Wanted: a strut between an upper link of a hand exoskeleton and the seat on the little finger's first segment.

- Pins: M2, parallel, 56 mm apart.
- Each end enters a fork with a 3 mm gap, whose cheeks end 3 mm beyond the pin. The strut swings in both forks.
- Load: 50 N of push or pull along the strut with the actuator stalled.
- It moves above the finger, where every gram is felt.
- Dry indoor use.
- 20 a year.

At 56 mm long and 50 N, buckling decides this strut. The forks allow a tongue of 2.6 mm, with 0.2 mm of play at each side. If I kept that width all the way, 3.5 mm deep, its sideways stiffness would be 3.5 x 2.6³ / 12 = 5.1 mm⁴. Taken as hinged, with a resin of about 2 GPa, it would buckle at some 32 N.

So the strut swells between its ends. The tongues run 7 mm from each pin, clear of the forks' cheeks, and the width then grows over 6 mm to 5.6 mm. Now the weaker direction is the depth: 5.6 x 3.5³ / 12 = 20 mm⁴, good for about 126 N if that width ran from pin to pin. The narrower ends bring it down to some 118 N, still more than twice the load. More depth would only add mass.

The eyes are 6 mm across, with 2.1 mm holes drilled after printing. I print the strut in resin on edge, which keeps the tongues' faces free of support marks.

The model, in CadQuery:

```python
"""The little finger's strut, along X from its pin in the upper link (F, the origin) to its pin in the finger's seat (I). "FI" is the distance between them."""

import cadquery as cq

LEAD_IN = 0.3
PIVOT_HOLE = 2.1
EYE_D = 6
TONGUE_W = 2.6
FORK_W = 10.4
STRUT_DEPTH = 3.5
STRUT_W, STRUT_TONGUE, STRUT_FLARE = 5.6, 7, 6  # the struts swell between their tongues
LINKS = {
    "Little": dict(DE=56, EF=45, FK=49, CG=20, GH=33, GE=44, FI=56, KJ=28, KL=35),
    "Ring": dict(DE=56, EF=56, FK=58, CG=25, GH=39, GE=45, FI=60, KJ=33, KL=40),
    "Middle": dict(DE=60, EF=61, FK=66, CG=25, GH=41, GE=47, FI=62, KJ=35, KL=41),
    "Index": dict(DE=55, EF=53, FK=60, CG=25, GH=36, GE=45, FI=59, KJ=32, KL=41),
    "Thumb": dict(DE=53, EF=52, FJ=48, CG=20, GH=23, GE=31, FI=32),
}


def bore(diameter, length):
    """A hole along Y with a lead-in at both mouths."""
    r, half = diameter / 2, length / 2
    return (
        cq.Workplane("XY")
        .polyline([(0, -half - 1), (r + LEAD_IN, -half - 1), (r + LEAD_IN, -half), (r, LEAD_IN - half), (r, half - LEAD_IN),
                   (r + LEAD_IN, half), (r + LEAD_IN, half + 1), (0, half + 1)])
        .close()
        .revolve(360, (0, 0, 0), (0, 1, 0))
    )


def plan(widths, height):
    """A link seen along Z: its width at each x, with the changes blended."""
    edge = [(x, w / 2) for x, w in widths]
    return (
        cq.Workplane("XY")
        .polyline([(x, -y) for x, y in edge] + edge[::-1])
        .close()
        .extrude(height, both=True)
        .edges("|Z and (not <X) and (not >X)")
        .fillet(6)
    )


def straight_bar(length, depth):
    """A link seen from the side: two eyes, and a bar between them."""
    eyes = cq.Workplane("XZ").pushPoints([(0, 0), (length, 0)]).circle(EYE_D / 2).extrude(FORK_W, both=True)
    bar = cq.Workplane("XZ").center(length / 2, 0).rect(length, depth).extrude(FORK_W, both=True)
    return (
        eyes.union(bar)
        .edges("|Y")
        .filter(lambda e: abs(abs(e.Center().z) - depth / 2) < 0.01)
        .fillet(3)
    )


def link(length, side, widths):
    """A link along X between two eyes, with their pins along Y."""
    body = side.intersect(plan(widths, length))
    for x, (_, width) in ((0, widths[0]), (length, widths[-1])):
        body = body.cut(bore(PIVOT_HOLE, width).translate((x, 0, 0)))
    return body


digit = "Little"
length = LINKS[digit]["FI"]

half = [(-EYE_D, TONGUE_W), (STRUT_TONGUE, TONGUE_W), (STRUT_TONGUE + STRUT_FLARE, STRUT_W)]

result = link(length, straight_bar(length, STRUT_DEPTH), half + [(length - x, width) for x, width in half[::-1]])
```
